- Carries one end of a suspension link beside a steel plate; two plates are used, 8 and 12 mm thick, each with a 12.3 mm hole.
- Measured from the plate's face, the middle of the link's bearing lies 22 mm out.
- Bearing: spherical plain, bore 12, inner ring 10 mm wide. The ring must be clamped so that only the outer ring moves. The link itself is 8 mm thick and 32 wide.
- A 2 mm washer and an M10 lock nut, 11.4 mm high, close the end.
- Load: 1.2 kN across the pin at the bearing, from a kerb hit.
- Outdoors, in spray. 200 a year.

One pin has to suit both plates, so its foot is only 6 mm long. It centres in the 12.3 mm hole and leaves room behind it for a plug weld, even in the 8 mm plate.

A 16 mm collar, 17 mm long, brings the bearing out to its place and gives its inner ring a shoulder. The seat is 11.98 mm and ends 0.5 mm short of the ring's face, so the nut clamps the ring and not the pin. The M10 thread is 16 mm long, enough for washer and nut with 2 mm to spare.

At the plate the load makes 1.2 x 22 = 26 N m. If the 12 mm foot carried that alone it would see about 155 MPa, and the collar's weld relieves it. S355 suffices and welds without preheating. All steps are round, so it is turned from 18 mm bar.

The part in CadQuery (millimetres):

```python
"""Link pin."""

import cadquery as cq

PIN_THREAD = 18
LINK_BEARING, LINK_COLLAR, LINK_FOOT = (12, 22, 10), 17, (12, 6)  # ISO 12240 GE12


def link_pin_section(edge=0.5):
    """Its nut clamps the bearing's ball on the collar."""
    end = LINK_COLLAR + LINK_BEARING[2] - 0.5
    top = end + PIN_THREAD - 2
    foot, collar, seat, thread = LINK_FOOT[0] / 2, 16 / 2, (LINK_BEARING[0] - 0.02) / 2, 10 / 2
    return (
        cq.Workplane("XZ")
        .moveTo(0, -LINK_FOOT[1])
        .lineTo(foot - edge, -LINK_FOOT[1])
        .lineTo(foot, -LINK_FOOT[1] + edge)
        .lineTo(foot, 0)
        .lineTo(collar - edge, 0)
        .lineTo(collar, edge)
        .lineTo(collar, LINK_COLLAR - edge)
        .lineTo(collar - edge, LINK_COLLAR)
        .lineTo(seat, LINK_COLLAR)
        .lineTo(seat, end - edge)
        .lineTo(seat - edge, end)
        .lineTo(thread, end)
        .lineTo(thread, top - edge)
        .lineTo(thread - edge, top)
        .lineTo(0, top)
        .close()
    )


result = link_pin_section().revolve(360, (0, 0, 0), (0, 1, 0))
```
